- Job: takes the milling drive of a bread maker into a pan's thin inner shaft, and engages by itself when the pan is lowered at any angle.
- Datum: the shaft's shoulder, z toward the machine.
- Shaft: M5 thread, ending at z = 7 mm. A threaded steel insert is supplied: 7.6 mm diameter, 6.5 mm long, standing on the shoulder, with a hexagonal collar 8 mm across flats from z = 1.5 to 4 mm.
- Machine: three dogs at 120° push clockwise, seen from the machine, at radii 10.5 to 13.5 mm and z = 3 to 8 mm.
- Other drive: two tabs turn separately from radius 20 mm outward. A washer and shaft end lie just below z = 0.
- Duty: 0.4 N·m at 3,000 rpm; 180 °C; washing water.
- 50,000 a year.

At 0.4 N·m, three dogs at about 12 mm radius carry only 11 N each, so plastic is strong enough; heat chooses which. PPS-GF40 stands 180 °C. It is moulded round the steel insert, whose hexagon stops it turning in the plastic.

- **Dogs:** each has a ramp rising over 54° and one steep face. If the machine's dogs land on top, they slide down the ramps and then push the steep faces. These stand 6.3 mm above the disc and cover the driven height.
- **Thread:** the drive is clockwise seen from the machine, which tightens a right-hand thread against the shoulder, so nothing else need lock it.
- **Disc:** 37 mm across and 2 mm thick, it joins the dogs and leaves 1.5 mm to the tabs.
- **Moulding:** the dogs are cored out from behind to avoid thick lumps, and everything draws along the axis.

The underside sits 0.2 mm above the shoulder, so the steel insert takes the clamping, not the plastic.

The model, in FreeCAD:

```python
"""Coupling: z = 0 at its underside, 0.2 mm above the shaft's shoulder."""

import FreeCAD as App
import Part
from FreeCAD import Vector
from math import cos, radians, sin, tan

DISC_D, DISC_T, HUB_D, COUPLING_H, RECESS_D = 37, 2, 12.4, 8.3, 10.2
DOG_D, DOG_TOP_D, DOG_START, DOG_ANGLE, RAMP_ANGLE, DOG_STEP_AT, DOG_STEP = 30, 27.2, 52, 62, 54, 10.5, 0.8
INSERT_D, INSERT_AF, INSERT_HEX, INSERT_L, INSERT_PROUD = 7.6, 8, (1.5, 4), 6.5, 0.2

ORIGIN, X, Z = Vector(0, 0, 0), Vector(1, 0, 0), Vector(0, 0, 1)


def polar(r, angle):
    return r * cos(radians(angle)), r * sin(radians(angle))


def make_prism(points, direction):
    return Part.Face(Part.makePolygon(points + points[:1])).extrude(direction)


def make_insert():
    corner_r = INSERT_AF / 2 / cos(radians(30))
    corners = [Vector(*polar(corner_r, a), INSERT_HEX[0]) for a in range(0, 360, 60)]
    hexagon = make_prism(corners, Vector(0, 0, INSERT_HEX[1] - INSERT_HEX[0]))
    return Part.makeCylinder(INSERT_D / 2, INSERT_L).fuse(hexagon)


def over_ramp(drop):
    """The room above a dog's helical ramp, lowered by drop."""
    rise = (COUPLING_H - DISC_T) / RAMP_ANGLE
    ribs = []
    for a in range(-6, DOG_ANGLE + 12, 10):
        low = DISC_T + rise * a - drop
        corners = ((4, low), (DISC_D / 2, low), (DISC_D / 2, 2 * COUPLING_H), (4, 2 * COUPLING_H), (4, low))
        ribs.append(Part.makePolygon([Vector(*polar(r, a), z) for r, z in corners]))
    return Part.makeLoft(ribs, True, False)


def dog_pocket():
    """Cores a dog out from behind."""
    inner, outer = HUB_D / 2 + 1.3, DOG_TOP_D / 2 - 1.4
    start, end = 16, DOG_ANGLE - 14
    height, taper = COUPLING_H - DISC_T, 3
    lean = height * tan(radians(taper))
    ring = Part.makeCone(outer, outer - lean, height).cut(Part.makeCone(inner, inner + lean, height))

    # The end walls lean towards each other
    after_start = Part.makeBox(DISC_D, DISC_D, DISC_D, Vector(0, 0, -DISC_T))
    after_start = after_start.rotated(ORIGIN, X, -taper).rotated(ORIGIN, Z, start)
    before_end = Part.makeBox(DISC_D, DISC_D, DISC_D, Vector(0, -DISC_D, -DISC_T))
    before_end = before_end.rotated(ORIGIN, X, taper).rotated(ORIGIN, Z, end)
    return ring.common(after_start).common(before_end).cut(over_ramp(DISC_T + 0.5))


# The dog's stepped end lies along the local x axis
dog_inner = HUB_D / 2 - 1.2
dog = Part.makeCone(DOG_D / 2, DOG_TOP_D / 2, COUPLING_H, ORIGIN, Z, DOG_ANGLE + 4)
dog = dog.rotated(ORIGIN, Z, -4 - DOG_ANGLE).cut(Part.makeCylinder(dog_inner, COUPLING_H))

# Room behind the end, which has 2 degrees of draft from z = 1 up
lean = (COUPLING_H - 1) * tan(radians(2))
outer_room = make_prism(
    [Vector(0, 1, 1), Vector(0, 0, 1), Vector(0, -lean, COUPLING_H), Vector(0, 1, COUPLING_H)],
    Vector(DISC_D / 2, 0, 0),
)
inner_room = make_prism(
    [
        Vector(0, 1, 1),
        Vector(0, -DOG_STEP, 1),
        Vector(0, -DOG_STEP - lean, COUPLING_H),
        Vector(0, 1, COUPLING_H),
    ],
    Vector(DOG_STEP_AT, 0, 0),
)
step_room = make_prism(
    [
        Vector(0, -DOG_STEP, 1),
        Vector(DOG_STEP_AT, -DOG_STEP, 1),
        Vector(DOG_STEP_AT + lean, -DOG_STEP, COUPLING_H),
        Vector(0, -DOG_STEP, COUPLING_H),
    ],
    Vector(0, DOG_STEP + 1, 0),
)
# The draft rounds the step's inside corner
corner = Vector(DOG_STEP_AT, -DOG_STEP, 1)
corner_room = Part.makeCone(0, lean, COUPLING_H - 1, corner, Z, 90).rotated(corner, Z, -90)

dog = dog.cut(outer_room.fuse([inner_room, step_room, corner_room]))
dog = dog.rotated(ORIGIN, Z, DOG_ANGLE).cut(over_ramp(0))

seat = INSERT_L - INSERT_PROUD
disc = Part.makeCone(DISC_D / 2, DISC_D / 2 - 0.04, DISC_T)
hub = Part.makeCone(HUB_D / 2 + 0.2, HUB_D / 2, COUPLING_H - DISC_T, Vector(0, 0, DISC_T))
coupling = disc.fuse(hub)

# Disc rim and foot of the hub
edges = [e for e in coupling.Edges if all(abs(v.Z - DISC_T) < 1e-6 for v in e.Vertexes)]
coupling = coupling.makeFillet(0.8, edges)

pocket = dog_pocket()
for angle in (DOG_START, DOG_START + 120, DOG_START + 240):
    coupling = coupling.fuse(dog.rotated(ORIGIN, Z, angle))
    coupling = coupling.cut(pocket.rotated(ORIGIN, Z, angle))

recess = Part.makeCone(RECESS_D / 2 - 0.7, RECESS_D / 2, COUPLING_H - seat, Vector(0, 0, seat))
coupling = coupling.cut(recess)
coupling = coupling.cut(make_insert().translated(Vector(0, 0, -INSERT_PROUD)))

result = coupling.removeSplitter()
Part.show(result)
```
